Someone will trip over the foot pedal's lead, and its wires must not be torn from their terminals inside the control cabinet. Provide an anchor on the cabinet's sheet-steel floor, to which the 10 mm cable is tied just before it leaves through the side wall 60 mm away. At the anchor the cable runs level, parallel to the cabinet's back, with its centreline about 35 mm above the floor. Allow for a 100 N pull along the cable. The anchor stays inside the painted cabinet, one in each, 150 a year.

The cable needs a firm surface beside it and a way to pass a tie round both. I use a strip of 2 mm DC01, 20 mm wide, laser-cut and bent once into an L. The foot reaches 22 mm from the cable's face and is welded to the floor.

The upright stands 46.5 mm high. Two slots, 3 x 6 mm, lie 6 mm above and below the cable's centreline, so an ordinary cable tie goes through one, round the cable and back through the other.

The strip's width lies along the cable, which is its stiff direction. 100 N at 34.5 mm above the floor gives only 26 MPa at the foot.

The model, in build123d:

```python
"""Tie tab. Stands on the cabinet's floor, y being up and x along the cable; its origin is between its slots, on the cable's face"""

from build123d import *

SHEET_T = 1.5
CABINET = 600
TIE_BAR_T = 2
TIE_SLOT = (3, 6)
TIE_SLOT_PITCH = 12
TIE_TAB_AT, TIE_TAB_W, TIE_TAB_FOOT = (240, -264, 50), 20, 22  # holds the pedal's cable
UP = (0, 0, 1)
UNDER = (Align.CENTER, Align.CENTER, Align.MAX)


def outline(corners):
    """A sketch through corners (u, v), rounded where they are (u, v, radius)."""
    with BuildSketch() as sketch:
        Polygon(*[c[:2] for c in corners], align=None)
        for u, v, radius in (c for c in corners if len(c) == 3):
            fillet(sketch.vertices().sort_by_distance((u, v, 0))[0], radius)
    return sketch.sketch


def bent(middle, t, r):
    """The section of a sheet of thickness t along a middle line, with bends of inside radius r."""
    points = [Vector(*p) for p in middle]
    ways = [(b - a).normalized() for a, b in zip(points, points[1:])]
    sides = {1: [], -1: []}
    for point, before, after in zip(points, [ways[0], *ways], [*ways, ways[-1]]):
        mitre, turn = Vector(UP).cross(before + after) / (1 + before.dot(after)), before.cross(after).Z
        for side, corners in sides.items():
            corner = point + mitre * (side * t / 2)
            corners.append((corner.X, corner.Y, r if turn * side > 0 else r + t) if abs(turn) > 1e-6 else (corner.X, corner.Y))
    return outline(sides[-1] + sides[1][::-1])


def tie_slots(places, t):
    """A pair of slots at each place, for a tie round a cable that runs along its y."""
    with Locations(*[place * Pos(s * TIE_SLOT_PITCH / 2, 0) for place in places for s in (-1, 1)]):
        Box(*TIE_SLOT, t, align=UNDER, mode=Mode.SUBTRACT)


t, floor = TIE_BAR_T, SHEET_T - CABINET / 2 - TIE_TAB_AT[1]
with BuildPart() as tab:
    extrude(Plane.YZ * bent([(TIE_SLOT_PITCH, -t / 2), (floor + t / 2, -t / 2), (floor + t / 2, -TIE_TAB_FOOT)], t, t), TIE_TAB_W / 2, both=True)
    tie_slots([Rot(0, 0, -90)], t)

result = tab.part
```
